Design the open gear case of a robot's sprung left wheel arm. Origin: pivot axis, at the motor's mounting face. x runs back, y up, z outboard.

- Motor: 24.4 mm can inboard of z 0, boss 6.4, two M3 holes at y ±8.5.
- Pivot: 28.3 mm saddle, z -2.8 to -0.3. Swing 23° down.
- Gears: 31 mm across, on the axle and on 2 mm pins at x 18.9 and 37.8, these from z 2.2 and 6.1.
- Axle: x 56.7, in a 5 x 8 x 3 bush ending at z 1.8. Wheel inboard: 15 N, 0.4 N m.
- Cover: flat at z 14, small screws at (-11, 0) and (47.25, ±18.6).
- Spring: hooked at y 26, z 9, pulls 16 N backward.
- Lower stop: upright face at x 16.3, above y 22, z -1.5 to 1.4. Before it, a switch plunger at x 13.3, y 26, z 3.2.

Indoor dust; 50,000 a year.

The case holds a gear train, a pivot and a spring lever in fixed relation, so I make them one ABS moulding, open toward the cover.

A 28 mm sleeve round the motor is the inner pivot. The motor then lies on the swing axis and adds no weight to the lever. The floor is 1.8 mm thick, and the outline is a belt round the gears.

Pins press into 1.97 mm bores. Their 5 mm bosses end 0.15 mm below each gear and take its thrust. The axle's bush sits against a shoulder in a 12 mm boss.

A horn carries the spring's peg at y 26. Bending at the peg's root is 16 N x 4.5 mm on a hollow 4.7 mm section, about 7 MPa, low enough for a load that never comes off, but only with a rounded root. A sharp corner there would about double the stress, so a 0.8 mm fillet runs round the root and holds the peak to about 1.5 times, or 11 MPa. It ends 0.2 mm short of the spring's 7 mm coils. The horn's rounded tip reaches x 16.3 at 23 degrees. At 4.5 mm thick it meets both the plunger and the stop.

The part in FreeCAD (millimetres):

```python
"""Left arm case."""

import FreeCAD as App
import Part
from FreeCAD import Vector
from math import acos, atan2, cos, degrees, dist, radians, sin, tan

DRAFT = 0.6
GATE_TRACK = 0.3
THIN = 1.8
PILOT_S = 1.7
BOSS_S = 4.8
PIN_SEAT = 1.97
PINION, WHEEL_GEAR = (0.6, 13, 0.3), (0.6, 50, -0.3)
TIER = 3.9
FIRST_TIER = 2.2
PIN_FLOOR = 0.7
IDLER_GATE = 3.1
STAGE = PINION[0] * (PINION[1] + WHEEL_GEAR[1]) / 2
ARM_DEPTH = 14
ARM_NOSE_R = 14
ARM_R = 17.9
ARM_SCREWS = [(-11, 0), (2.5 * STAGE, 18.6), (2.5 * STAGE, -18.6)]
HORN_L = 26
HORN_R = 4
PEG_D = 4.6
PEG_END = 12.8
AXLE_D = 5
AXLE_BUSH_L = 3
HORN_T, STRIKER = 4.5, (2.1, 29.1, 3)  # the horn's tip meets the drop switch and then the stop
M370_D = 24.4
M370_HOLES = 17

UP = Vector(0, 0, 1)


def polar(r, angle, centre=(0, 0)):
    return (centre[0] + r * cos(radians(angle)), centre[1] + r * sin(radians(angle)))


def taper(height):
    """How far a drafted wall leans in over a height."""
    return abs(height) * tan(radians(DRAFT))


def at_level(edges, z):
    return [e for e in edges if all(abs(v.Z - z) < 1e-3 for v in e.Vertexes)]


def belt(circles, z, inset=0.0):
    """The outline of a belt laid anticlockwise round circles (x, y, r), at a level."""
    pairs = list(zip(circles, [*circles[1:], circles[0]]))
    ways = [degrees(atan2(b[1] - a[1], b[0] - a[0]) - acos((a[2] - b[2]) / dist(a[:2], b[:2]))) for a, b in pairs]
    edges = []
    for (a, b), before, way in zip(pairs, [ways[-1], *ways], ways):
        edges.append(Part.makeCircle(a[2] - inset, Vector(a[0], a[1], z), UP, before, before + (way - before) % 360))
        edges.append(Part.makeLine(Vector(*polar(a[2] - inset, way, a), z), Vector(*polar(b[2] - inset, way, b), z)))
    return Part.Wire(edges)


def prism(circles, start, end):
    """A belt made solid from start to end, narrowing by its draft."""
    levels = sorted([(start, 0.0), (end, taper(end - start))])
    return Part.makeLoft([belt(circles, z, inset) for z, inset in levels], True, True)


def lathed(profile, centre=(0, 0), start=0):
    """A profile of (r, z) revolved about an upright axis."""
    points = [Vector(*polar(r, start, centre), z) for r, z in profile]
    face = Part.Face(Part.makePolygon(points + points[:1]))
    return face.revolve(Vector(*centre, 0), UP, 360)


def bores(d, places, mouth, bottom, lead=0.0, lean=0.0):
    """Cored holes from mouth to bottom, with a lead-in chamfer; deep ones have draft."""
    way = 1 if bottom > mouth else -1
    rim = [(d / 2 + lead, mouth), (d / 2, mouth + way * lead)] if lead else [(d / 2, mouth)]
    return [lathed([(0, mouth), *rim, (d / 2 - abs(bottom - mouth) * tan(radians(lean)), bottom), (0, bottom)], p) for p in places]


def posts(d, places, root, tip):
    """Drafted bosses, d across at the tip."""
    return [lathed([(0, tip), (d / 2, tip), (d / 2 + taper(tip - root), root), (0, root)], p) for p in places]


def circles_at(shape, r, z):
    """The circular edges of radius r at a level."""
    return [e for e in at_level(shape.Edges, z) if isinstance(e.Curve, Part.Circle) and abs(e.Curve.Radius - r) < 1e-3]


ARM_PINS = [(STAGE, 0), (2 * STAGE, 0)]
ARM_AXLE = (3 * STAGE, 0)


def arm_plan(inset=0.0):
    return [(0, 0, ARM_NOSE_R - inset), (STAGE, 0, ARM_R - inset), (*ARM_AXLE, ARM_R - inset), (STAGE, 0, ARM_R - inset)]


case = prism(arm_plan(), 0, ARM_DEPTH)
horn = prism([(0, HORN_L, HORN_R), (3, 10, 7), STRIKER], 0, HORN_T)
case = case.fuse(horn).removeSplitter()
room = prism(arm_plan(THIN - 0.1), ARM_DEPTH, THIN)
room = room.makeFillet(0.8, at_level(room.Edges, THIN))
case = case.cut(room)

# Screw bosses, each turned so that its seam is buried in the wall
boss_r = (BOSS_S + 0.4) / 2
boss = [(0, 0), (boss_r, 0), (boss_r - taper(ARM_DEPTH), ARM_DEPTH), (0, ARM_DEPTH)]
case = case.fuse([lathed(boss, p, turn) for p, turn in zip(ARM_SCREWS, (180, -40, 40))]).removeSplitter()
case = case.cut(bores(PILOT_S, ARM_SCREWS, ARM_DEPTH, 4, 0.3, DRAFT))

# Sleeve round the motor, which is the inner pivot; the motor's face
sleeve = lathed([(M370_D / 2 + 0.2, 0), (ARM_NOSE_R, 0), (ARM_NOSE_R - 0.06, -5), (M370_D / 2 + 0.26, -5)])
case = case.fuse(sleeve).removeSplitter()
case = case.makeFillet(THIN / 2, circles_at(case, M370_D / 2 + 0.2, 0))
case = case.cut(bores(6.5, [(0, 0)], 0, THIN))
case = case.cut(bores(3.2, [(0, s * M370_HOLES / 2) for s in (1, -1)], 0, THIN))

# Thrust bosses of the idlers, the first in a track for its gate, and the axle's bush seat with its shoulder
case = case.cut(bores(2 * IDLER_GATE + 2, ARM_PINS[:1], THIN, THIN - GATE_TRACK))
for place, top in zip(ARM_PINS, (FIRST_TIER - 0.15, FIRST_TIER + TIER - 0.15)):
    case = case.fuse(posts(5, [place], THIN - GATE_TRACK, top)).removeSplitter()
    case = case.cut(bores(PIN_SEAT, [place], top, PIN_FLOOR, 0.2))
case = case.fuse(posts(12, [ARM_AXLE], 0, THIN - AXLE_BUSH_L - 1)).removeSplitter()
case = case.cut(bores(8, [ARM_AXLE], THIN, THIN - AXLE_BUSH_L, 0.2))
case = case.cut(bores(AXLE_D + 0.8, [ARM_AXLE], 0, THIN - AXLE_BUSH_L - 1))

# The spring's peg on the horn, with a fillet round its root that stays clear of the spring's coils
case = case.fuse(posts(PEG_D - 0.1, [(0, HORN_L)], HORN_T, PEG_END)).removeSplitter()
case = case.makeFillet(0.8, circles_at(case, (PEG_D - 0.1) / 2 + taper(PEG_END - HORN_T), HORN_T))
case = case.cut(bores(PILOT_S, [(0, HORN_L)], PEG_END, 3, 0.2, DRAFT))

result = case.removeSplitter()
Part.show(result)
```
